Four of these carry a lift-out hatch, 446 x 346 mm, in a 450 x 350 opening of a 6 mm steel deck, flush with the deck's top. One lies under each edge, and a single design should serve all four, 240 a year. If the cart's whole load of one tonne stands on the hatch, each takes about 2,450 N. Below the opening hangs an electrical box. The outer faces of its two side walls stand 15 inside the 350 mm edges, and their tops end 20 below the deck's underside; two of the four must hold these walls. One of the other two has to fit between the walls, which are 414 apart inside. Rain runs through the hatch's gap.

The hatch is as thick as the deck, so a support flat against the deck's underside brings it flush. A 25 x 25 x 4 angle does that and also gives a leg to hold the box. It is S235, sawn to length and welded, with no other work.

One leg lies under the deck. Set 15 in from the 350 mm edge, it laps 10 under the deck and leaves 13 under the hatch. The other leg hangs down 25 against the box wall's outer face and overlaps its top by 5, enough for a weld.

The leg hangs from the deck by a weld along its outer edge, since a weld in the opening would keep the hatch from seating. The load acts about 18.5 from that weld: 2,450 x 18.5 over 346 mm of 4 mm leg gives about 49 N/mm², well below the 235 at which S235 yields. The weld bends as much: with a 2.8 throat, unbroken over 385 mm, it sees about 90 N/mm², so it must not be stitched. A length of 385 suits both edges and still goes between the walls.

CAD program (build123d, mm):

```python
"""Ledge, drawn upside down: X runs outward under the deck, Y down and Z along the ledge, from the middle of its length."""

from math import acos, sin, tan
from build123d import *

LEDGE = 25
LEDGE_T = 4
LEDGE_L = 385


def contour(points, bevel=False):
    """A face through (x, y) corners; a third number rounds that corner, or chamfers it."""
    corners, runs = [Vector(*p[:2]) for p in points], []
    for k, p in enumerate(points):
        here = corners[k]
        if len(p) == 2:
            runs.append([here])
            continue
        back, on = (corners[k - 1] - here).normalized(), (corners[(k + 1) % len(points)] - here).normalized()
        half = acos(back.dot(on)) / 2
        cut = p[2] if bevel else p[2] / tan(half)
        crown = [] if bevel else [here + (back + on).normalized() * (p[2] / sin(half) - p[2])]
        runs.append([here + back * cut, *crown, here + on * cut])
    edges = []
    for run, following in zip(runs, runs[1:] + runs[:1]):
        if len(run) > 1:
            edges.append(Edge.make_line(*run) if bevel else Edge.make_three_point_arc(*run))
        if (following[0] - run[-1]).length > 1e-6:
            edges.append(Edge.make_line(run[-1], following[0]))
    face = Face(Wire(edges))
    return face if face.normal_at().Z > 0 else -face


with BuildPart() as ledge:  # angle 25 x 4 under the small hatch
    extrude(contour([(0, 0), (LEDGE, 0), (LEDGE, LEDGE_T), (LEDGE_T, LEDGE_T), (LEDGE_T, LEDGE), (0, LEDGE)]), LEDGE_L / 2, both=True)

result = ledge.part
```
